- A ducted fan lies partly sunk in an aircraft's belly. This part leads air up to the sunken part of it and keeps the fan from sucking air out of the hull.
- Datum: y from the nose tip, z from the floor, x from the centre line.
- Fan ring: 80 outside, axis at z 138, front face at y 836.
- Belly skin: 0.6 thick, outer face about z 159 at y 800 and z 155 at y 836. Its opening starts at y 805 and is 84 wide.
- Behind: a flat frame with its front face at y 843, arched round the ring at radius 40.5.
- Beside: webs with inner faces at x ±45.5.
- Suction: up to about 2 kPa.
- It is fitted from inside the skin before the hull is closed. Two a year.

The air has to pass from a nearly flat belly to a round ring within 31 mm, so the roof changes shape all along its length. Sintered PA12 makes that without a tool.

The roof's inside is an arc of 40.4 mm radius, which leaves 0.4 mm round the ring. From the ring forward it drops about 20 mm, gently at first and at last, until it runs out through the skin at the front of the opening. A plain step there would face the fan with a wall.

The roof is 1.2 mm thick where it runs level. Where it slopes most, at about 45 degrees, that leaves about 0.85 mm square to the surface. Round it a 0.8 mm flange follows the inside of the skin, with 0.1 mm for glue, and seals the edge of the opening. It is 90.3 mm wide, just inside the webs. The back ends 0.1 mm from the frame and is bonded to it.

The model, in CadQuery:

```python
"""Inlet ramp. It roofs the belly's opening up to the intake ring, and so shuts the hull off from the fan."""

import math
import cadquery as cq

SKIN = 0.6
PLY = 3
WALL = 0.8
GLUE = 0.1
SEAM = 0.5
CHINE_Z, CHINE_T = 240, 3.5
SWEEP, APEX_HALF = 74.25, 12
SPAR_Y = 1492
ROWS = [(0, 238, 30, 2, 0.3), (70, 236, 60, 2, 1), (135, 232, 85, 2, 2), (290, 216, 130, 2, 2), (530, 188, 190, 2, 2), (800, 159, 240, 2.2, 2),
        (1090, 128, 248, 2.8, 2), (1140, 129, 248, 2.8, 3), (1250, 171, 240, 2.8, 5), (1360, 200, 222, 2.8, 7), (1492, 222, 126, 2.5, 7), (1540, 229, 95, 2.4, 7)]
EDGE_RUN = 14  # over which the wing swells from its sharp edge
LAND, LAND_RUN = 7, 8  # flat rim by which each shell is bonded on the chine strip, and the run of its blend
STATIONS = [50, 52, 56, 62, 70, 84, 102, 125, 145, 168, 192, 220, 247, 290, 345, 400, 455, 505, 557, 610, 665, 722, 785, 845, 905, 980, 1045, 1085, 1120, 1146, 1172, 1200, 1230,
            1265, 1311, 1350, 1385, 1415, 1442, 1467, 1490, 1504, 1512, 1515]
ACROSS = sorted({s * u / 100 for u in (*range(0, 100, 4), 98.5, 100) for s in (1, -1)})  # shares of the half span
FRAME_YS = [191, 246, 556, 720, 843, 1145, 1310, SPAR_Y - PLY]
WEB_X = 47
BAY_HALF = WEB_X - PLY / 2 - GLUE
FIN_TOP = 371
FAN_Y = 850
FAN_Z = 138
RING_D = 80
RING_LENGTH = 14
RAMP_ROWS, RAMP_R = [(800, 22), (812, 17), (826, 4), (FAN_Y - RING_LENGTH, 0)], RING_D / 2 + 0.4  # y, and how far the inlet's roof lies lower there


def faired(rows, y):
    """The row at y, on cubics that pass through the given rows without overshoot."""
    k = min(max(sum(r[0] <= y for r in rows) - 1, 0), len(rows) - 2)
    step = rows[k + 1][0] - rows[k][0]
    t, values = (y - rows[k][0]) / step, []
    for c in range(1, len(rows[0])):
        rates = [(b[c] - a[c]) / (b[0] - a[0]) for a, b in zip(rows, rows[1:])]
        slopes = [rates[0], *(2 * p * q / (p + q) if p * q > 0 else 0 for p, q in zip(rates, rates[1:])), rates[-1]]
        start = (1 + 2 * t) * rows[k][c] + t * step * slopes[k]
        end = (3 - 2 * t) * rows[k + 1][c] + (t - 1) * step * slopes[k + 1]
        values.append((1 - t) ** 2 * start + t * t * end)
    return values


def half_span(y):
    return APEX_HALF + y / math.tan(math.radians(SWEEP))


def swell(x, half, fullness):
    return (1 - min(abs(x) / half, 1) ** fullness) ** 2


def rise(x, edge, run):
    """From 0 at the edge to 1, over about this run."""
    return math.expm1((x * x - edge * edge) / (2 * edge * run)) / math.expm1(-edge / (2 * run))


def contour(x, y):
    """Height of the lower outer surface: the flat rim, the thin wing, and the swell of the belly on it."""
    centre, half, fullness, wing = faired(ROWS, y)
    base, edge = CHINE_Z - CHINE_T / 2, half_span(y) - LAND
    x, rim = min(abs(x), edge), swell(edge, half, fullness)
    high = wing * rise(x, edge, EDGE_RUN) + (abs(centre - base) - wing) * (swell(x, half, fullness) - rim) / (1 - rim)
    return base - high * rise(x, edge, LAND_RUN)


def skin_slope(x, y):
    return contour(x + 0.5, y) - contour(x - 0.5, y)


def skin_z(x, y, depth):
    return contour(x, y) + depth * math.hypot(1, skin_slope(x, y))


def skin_line(y, depth):
    """The edges of the whole section at y, with its flat rims."""
    edge, rim_z = half_span(y) - LAND, CHINE_Z - CHINE_T / 2 + depth
    heights = [rim_z, *(skin_z(u * edge, y, depth) for u in ACROSS[1:-1]), rim_z]
    points = [cq.Vector(u * edge, y, z) for u, z in zip(ACROSS, heights)]
    crown = cq.Edge.makeSpline(points, tangents=[cq.Vector(edge, 0, 0)] * 2, parameters=ACROSS, scale=False)
    rim = cq.Vector(LAND, 0, 0)
    return [cq.Edge.makeLine(points[0] - rim, points[0]), crown, cq.Edge.makeLine(points[-1], points[-1] + rim)]


def closed(a, b):
    return cq.Wire.assembleEdges([
        *a,
        cq.Edge.makeLine(a[-1].endPoint(), b[-1].endPoint()),
        *b[::-1],
        cq.Edge.makeLine(b[0].startPoint(), a[0].startPoint()),
    ])


def hull(depth):
    """All that lies deeper than this under the lower surface."""
    sections = []
    for y in STATIONS:
        x, z = half_span(y) + 20, CHINE_Z + 60
        sections.append(closed(skin_line(y, depth), [cq.Edge.makeLine(cq.Vector(-x, y, z), cq.Vector(x, y, z))]))
    return cq.Workplane(obj=cq.Solid.makeLoft(sections))


def layer(outer, inner):
    return cq.Workplane(obj=cq.Solid.makeLoft([closed(skin_line(y, outer), skin_line(y, inner)) for y in STATIONS]))


def ramp_room(radius):
    sections = [
        cq.Workplane(cq.Plane(origin=(0, y, FAN_Z - drop), xDir=(0, 0, -1), normal=(0, 1, 0))).circle(radius).val()
        for y, drop in RAMP_ROWS
    ]
    ramp = cq.Workplane(obj=cq.Solid.makeLoft(sections))
    length = FRAME_YS[4] - GLUE - RAMP_ROWS[-1][0]
    end = cq.Solid.extrudeLinear(ramp.faces(">Y").val(), cq.Vector(0, length, 0))
    return ramp.union(cq.Workplane(obj=end))


roof = ramp_room(RAMP_R + 1.5 * WALL).intersect(hull(1))

start_y = RAMP_ROWS[0][0] - 2
result = (
    cq.Workplane("XY", origin=(0, start_y, 0))
    .box(2 * BAY_HALF - SEAM, FRAME_YS[4] - GLUE - start_y, FIN_TOP, centered=(True, False, False))
    .intersect(layer(SKIN + GLUE, SKIN + GLUE + WALL))
    .union(roof)
    .cut(ramp_room(RAMP_R))
)
```
